- Needed: the outer bearing and outward stop for the stem of a hand-turned vacuum valve, 1,000 a year.
- Datum: stem axis, with z = 0 at the face toward the valve's bore.
- Stem: 7.96 mm steel journal passing through; its 9.8 mm collar comes against z = 0 when the handle is pulled.
- Valve body: a flat 35.8 mm wide along y lies at z = 2.5. The body will be pocketed and tapped to suit this part. An 11 mm seal lead-in opens at z = 0 around the axis.
- Stop pin: its hole starts 10.5 mm from the axis, square to y. Leave a wall there.
- Hub: turns at z = 2.8, so nothing may stand above the flat.
- Load: 1,090 N sideways from the journal, in slow quarter turns.
- Setting: outside the vacuum, up to 120 °C, lightly greased.

A steel journal turning slowly under 1,090 N calls for a bearing metal. Phosphor bronze carries it at 1,090 / (8 × 2.25) = 61 MPa and resists galling.

The plate is 2.5 mm thick, level with the body's flat. Its outline is 27.96 × 13.96 mm with round ends, so an end mill can cut the matching 28 × 14 mm pocket. The pocket's walls carry the side load and the screws only hold the plate down. The 14 mm width leaves 3.5 mm of body between pocket and pin hole.

Two countersunk M3 screws sit at y ±9 and finish below the hub. At that pitch each 6.72 mm countersink leaves about 1.6 mm of bronze toward both the bearing and the plate's end.

Outline, 8 mm bore and screw holes are milled in one set-up, which keeps the bearing true to the pocket. The bore's inner mouth has a 0.25 mm chamfer.

The part in FreeCAD (millimetres):

```python
"""Gland plate. The face that stops the stem is z = 0."""

import FreeCAD as App
import Part
from FreeCAD import Vector

PLATE_L, PLATE_W, PLATE_T, PLATE_CHAMFER = 28, 14, 2.5, 0.25
PLATE_SCREW_Y = -9, 9
PLATE_CLEAR = 3.4
SINK_D = 6.72
DRIVE_D = 8
PLAY = 0.04

r = (PLATE_W - PLAY) / 2
end = (PLATE_L - PLAY) / 2
y = end - r
outline = Part.Wire([
    Part.LineSegment(Vector(r, -y, 0), Vector(r, y, 0)).toShape(),
    Part.Arc(Vector(r, y, 0), Vector(0, end, 0), Vector(-r, y, 0)).toShape(),
    Part.LineSegment(Vector(-r, y, 0), Vector(-r, -y, 0)).toShape(),
    Part.Arc(Vector(-r, -y, 0), Vector(0, -end, 0), Vector(r, -y, 0)).toShape(),
])
plate = Part.Face(outline).extrude(Vector(0, 0, PLATE_T))

plate = plate.cut(Part.makeCylinder(DRIVE_D / 2, PLATE_T + 2, Vector(0, 0, -1)))
plate = plate.cut(Part.makeCone(DRIVE_D / 2 + PLATE_CHAMFER, DRIVE_D / 2, PLATE_CHAMFER))

sink_depth = (SINK_D - PLATE_CLEAR) / 2  # 90 degree countersink
for y in PLATE_SCREW_Y:
    plate = plate.cut(Part.makeCylinder(PLATE_CLEAR / 2, PLATE_T + 2, Vector(0, y, -1)))
    plate = plate.cut(Part.makeCone(PLATE_CLEAR / 2, SINK_D / 2, sink_depth,
                                    Vector(0, y, PLATE_T - sink_depth)))

result = plate
Part.show(result)
```
